Along the side of a shelf robot's mast runs a dark window that hides the lamps yet lets at least 40% of their light out. Heights are from the floor, x forward from the line of the lenses. The white covers leave an opening 142 mm wide from height 539 up to a gable, whose peak lies at x = 44 and about 1,826 high; it falls 38° to the front and 32° to the rear.

Three camera tubes, 34 mm in diameter, come through at heights 578, 1,153 and 1,728. They end 4 mm in front of an aluminium backing plate, and the window should be flush with them. The plate offers two flat lanes, 6 mm wide and 1,200 long, at x = ±66, from height 550 to 1,750. The temperature may lie 20 K from that at assembly. Make 200 a year.

Heat decides how this long piece is held. Smoked acrylic passes 45% of the light and looks dark over a black plate, but it grows about 47 millionths per kelvin more than aluminium. Over half its 1,285 mm length, 20 K moves each end by 0.6 mm against the plate. Screws would crack it, so it lies on foam tape, 1 mm thick, which shears that far.

The sheet is 3 mm, and with the tape its face is flush with the tubes. The outline stays 1 mm inside the opening all round: 140 mm wide, from 540 to 1,825 mm high, with the same two roof slopes and 4.5 mm corners.

The strip grows from the middle of its tape, at height 1,150. The farthest tube, the highest, lies 578 mm from there, where the strip moves 0.54 mm. The holes are 35.6 mm, with 0.8 mm of play round each tube. The strip is flat, so it is laser cut, which also leaves a clean edge and needs no tool.

The part in FreeCAD (millimetres):

```python
"""Optical strip. Smoked acrylic that passes 45% of the lamps' light, and looks dark grey over the black bezel."""

import math
import FreeCAD as App
import Part
from FreeCAD import Vector

FRONT, REAR = 1, -1
MAST_SPLIT = 44
GABLE = {FRONT: 38, REAR: 32}
STRIP_W = 140
STRIP_LOW = 540
STRIP_PEAK = 1826
STRIP_T = 3
STRIP_R = 4.5
STRIP_PLAY = 0.8
CAMERA_Z = (578, 1153, 1728)
PORT_D = 34


def tan(degrees):
    return math.tan(math.radians(degrees))


def strip_outline():
    """The optical strip seen from the robot's right, drawn flat: x forward, y the height from the floor."""
    half = STRIP_W / 2
    eaves = [Vector(way * half, STRIP_PEAK - abs(way * half - MAST_SPLIT) * tan(GABLE[way]), 0) for way in (FRONT, REAR)]
    low = Vector(-half, STRIP_LOW, 0)
    return Part.Face(Part.makePolygon([low, Vector(half, STRIP_LOW, 0), eaves[0], Vector(MAST_SPLIT, STRIP_PEAK, 0), eaves[1], low]))


strip = strip_outline().extrude(Vector(0, 0, STRIP_T))
corners = [e for e in strip.Edges if e.BoundBox.ZLength > STRIP_T / 2]
strip = strip.makeFillet(STRIP_R, corners)

ports = [Part.makeCylinder(PORT_D / 2 + STRIP_PLAY, STRIP_T + 2, Vector(0, z, -1)) for z in CAMERA_Z]
result = strip.cut(ports)
Part.show(result)
```
